Under a toy quadcopter hangs a small camera in a two-part case. Design the lower half. Datum: the joint between the halves; x and y from the airframe's centre, nose −y.
1. Upper half at the joint: 30 x 38 mm with R11 corners about (0, −8), and a snout 17 mm wide that ends at y −31.5. It is 7.2 mm high, the snout 5.4.
2. Its two 3 mm bosses, at (6.5, −16) and (−6.5, 2), pass through the camera's board and end at z −1.2. They take 1.4 x 6 mm screws from below.
3. A third such screw, at (−6.5, −16), goes up through board and upper half into the aircraft.
4. The board is 0.8 mm thick, its underside at z −0.4. The lens, 6.8 mm across, looks out of the snout at z 0.
5. A microSD card, 11 mm wide, leaves toward +x at y −6, between z −1.7 and −0.7.
6. The ground is 43.5 mm below the joint.
7. 100,000 a year.

The halves should look like one body, so this one repeats the upper half's outline and depth, 7.2 mm with 3 degrees of draft and rounded lower edges. It is moulded in grey ABS with a 1.05 mm wall.

Three posts, 4.9 mm across at the top, rise to z −0.4 and carry the camera's board. Two of them have nests 0.8 mm deep for the upper half's bosses, which locate the halves without a lip round the rim. Below, each post is a 3 mm well for the screw's head. The cavity's pins form these wells, so the mould needs no slide.

The rim has two openings: half of a 7 mm hole for the lens, 0.1 mm clear all round, and a notch 11.6 mm wide and 2 mm deep for the card. Both are open at the joint, so the core forms them. With the card in the side, nobody needs to open the case.

The part in build123d (millimetres):

```python
"""Camera bottom."""

import math
from build123d import *

WALL = 0.9  # thinnest ABS wall that fills
DRAFT = 0.7
CLEAR = 1.6
HEAD_ROOM = 3
BOSS, CUP, NEST = 3, 4.9, 0.8  # the upper half's boss, this half's post, and how deep the boss nests in it
CAMERA, CAMERA_Y, CAMERA_R, CAMERA_WALL = (30, 38, 7.2), -8, 11, 1.05
SNOUT, SNOUT_END, LENS_HOLE = (17, 5.4), -31.5, 7  # width and half height
CAMERA_POST = (-6.5, -16)
CAMERA_BOSSES, MODULE_THICK = ((6.5, -16), (-6.5, 2)), 0.8  # they pass through the module and nest in the bottom
CAMERA_NEST = -MODULE_THICK / 2 - NEST
CARD, CARD_AT = (15, 11, 1), (8.1, -6, -1.7)  # microSD


def tan(degrees):
    return math.tan(math.radians(degrees))


def post(x, y, d, z0, z1, draft=DRAFT):
    """A round boss or pin of diameter d at z0 that widens toward z1."""
    plane = Plane((x, y, z0), x_dir=(0.6, 0.8, 0), z_dir=(0, 0, z1 - z0))
    high = abs(z1 - z0)
    return Solid.make_cone(d / 2, d / 2 + high * tan(draft), high, plane) if draft else Solid.make_cylinder(d / 2, high, plane)


def pad(x, y, long, wide, r, z0, z1, draft=DRAFT):
    """A block with corners of radius r that has its size at z0 and widens toward z1."""
    with BuildPart() as block:
        for z, more in ((z0, 0), (z1, abs(z1 - z0) * tan(draft))):
            with BuildSketch(Plane((x, y, z))):
                if not r:
                    Rectangle(long + 2 * more, wide + 2 * more)
                elif 2 * r >= min(long, wide):
                    SlotOverall(max(long, wide) + 2 * more, min(long, wide) + 2 * more, rotation=90 * (wide > long))
                else:
                    RectangleRounded(long + 2 * more, wide + 2 * more, r + more)
        loft(ruled=True)
    return block.part


def nest(x, y, d, floor):
    """The seat for the end of a boss of diameter d that comes from above, and its lead-in."""
    return [post(x, y, d + 0.1, floor, floor + 2, 2), post(x, y, d, floor + NEST - 0.4, floor + NEST + 0.1, 35)]


def camera_skin(inset=0.0):
    """The upper half of the camera's body and snout."""
    wide, long, high = CAMERA
    with BuildPart() as skin:
        add(pad(0, CAMERA_Y, wide - 2 * inset, long - 2 * inset, CAMERA_R - inset, 0, high - inset, -3))
        fillet(skin.edges().group_by(Axis.Z)[-1], 3.2 - inset)
        with BuildPart() as snout:
            add(pad(0, SNOUT_END + 7, SNOUT[0] - 2 * inset, 14 - 2 * inset, 3 - inset, 0, SNOUT[1] - inset, -3))
            fillet(snout.edges().group_by(Axis.Z)[-1], 1.5 - inset)
    return skin.part


def camera_half():
    with BuildPart() as half:
        add(camera_skin())
        add(camera_skin(CAMERA_WALL), mode=Mode.SUBTRACT)
        with Locations((0, SNOUT_END, 0)):
            Cylinder(LENS_HOLE / 2, 4, rotation=(90, 0, 0), mode=Mode.SUBTRACT)
    return half.part


def card_notch():
    return pad(CAMERA[0] / 2, CARD_AT[1], 5, CARD[1] + 0.6, 0, CARD_AT[2] - 0.3, 0, 3)


CAMERA_SCREWS = [*((x, y, CAMERA_NEST - 1) for x, y in CAMERA_BOSSES), (*CAMERA_POST, -MODULE_THICK / 2 - 1)]

floor, seat = -CAMERA[2] + WALL / 2, -MODULE_THICK / 2
with BuildPart() as bottom:
    add(mirror(camera_half(), about=Plane.XY, mode=Mode.PRIVATE))
    add([post(x, y, CUP, seat, floor) & mirror(camera_skin(WALL / 2), about=Plane.XY, mode=Mode.PRIVATE) for x, y in (*CAMERA_BOSSES, CAMERA_POST)])
    add([hole for x, y, z in CAMERA_SCREWS for hole in (post(x, y, CLEAR, seat, z, 0), post(x, y, HEAD_ROOM, z, floor - 1))], mode=Mode.SUBTRACT)
    add([hole for x, y in CAMERA_BOSSES for hole in nest(x, y, BOSS, CAMERA_NEST)], mode=Mode.SUBTRACT)
    add(card_notch(), mode=Mode.SUBTRACT)

result = bottom.part
```
